Between an LED board and its aluminium heat sink lies one layer that has to pass heat and block current. Origin: the board's centre.
- The board is 96 x 94 mm with 2 mm corners. Its back has bare copper at up to 24 V under six emitters, each giving 3.1 W of heat.
- The sink's face is bare extruded metal with drilled holes, 97 wide and 91 high. The board overhangs it by 3 mm at the lower edge.
- Six M3 screws clamp the stack: at x ±16, y 1.5; at x ±28, y -26.5; and at x ±28, y 29.5.
- The layer should cost no more than about 5 K under an emitter, where the heat has spread to some 10 x 10 mm.
- It sees up to about 85 °C for whole evenings, and must come off cleanly for repair.
- 3,000 a year.

Grease would pass the heat, but it doesn't keep copper and sink reliably apart. A soft sheet does both, and peels off. I choose ceramic-filled silicone of 3 W/m K, 0.3 mm thick. Under one emitter the drop is 3.1 x 0.0003 / (3 x 0.0001) = 3 K. At 1 mm it would be 10 K, so the sheet stays thin. It is still soft enough to fill the marks on the sink's face.

The outline is the board's own, 96 x 94 with 2 mm corners, so no copper looks past it at the sink. The six holes are 3.4 mm, just enough for the screws to pass.

A steel-rule die cuts outline and holes in one stroke, and the round corners suit a bent rule.

The part in CadQuery (millimetres):

```python
"""Thermal pad. Carries the heat of the board's vias into the sink, and insulates them from it.

The origin here lies 19 above the board's centre, so the pad is centred on y = -19.
"""

import cadquery as cq


def grid(dx, dy, x=0, y=0):
    """Corners of a dx by dy rectangle about x, y; two points if one side is 0."""
    return sorted({(x + i * dx / 2, y + j * dy / 2) for i in (-1, 1) for j in (-1, 1)})


M3_CLEAR = 3.4
LENS_Y = -17.5
LENS_PITCH = 32
RIB_PITCH = 56
HOLDER_SCREWS = grid(LENS_PITCH, 0, 0, LENS_Y)
LED_SCREWS = grid(RIB_PITCH, 56, 0, LENS_Y)
LED_BOARD = (96, 94)
LED_Y = -19
PAD_T = 0.3

pad = (
    cq.Workplane("XY")
    .center(0, LED_Y)
    .rect(*LED_BOARD)
    .extrude(PAD_T)
    .edges("|Z")
    .fillet(2)
)
screw_holes = (
    cq.Workplane("XY")
    .pushPoints(HOLDER_SCREWS + LED_SCREWS)
    .circle(M3_CLEAR / 2)
    .extrude(PAD_T, both=True)
)

result = pad.cut(screw_holes)
```
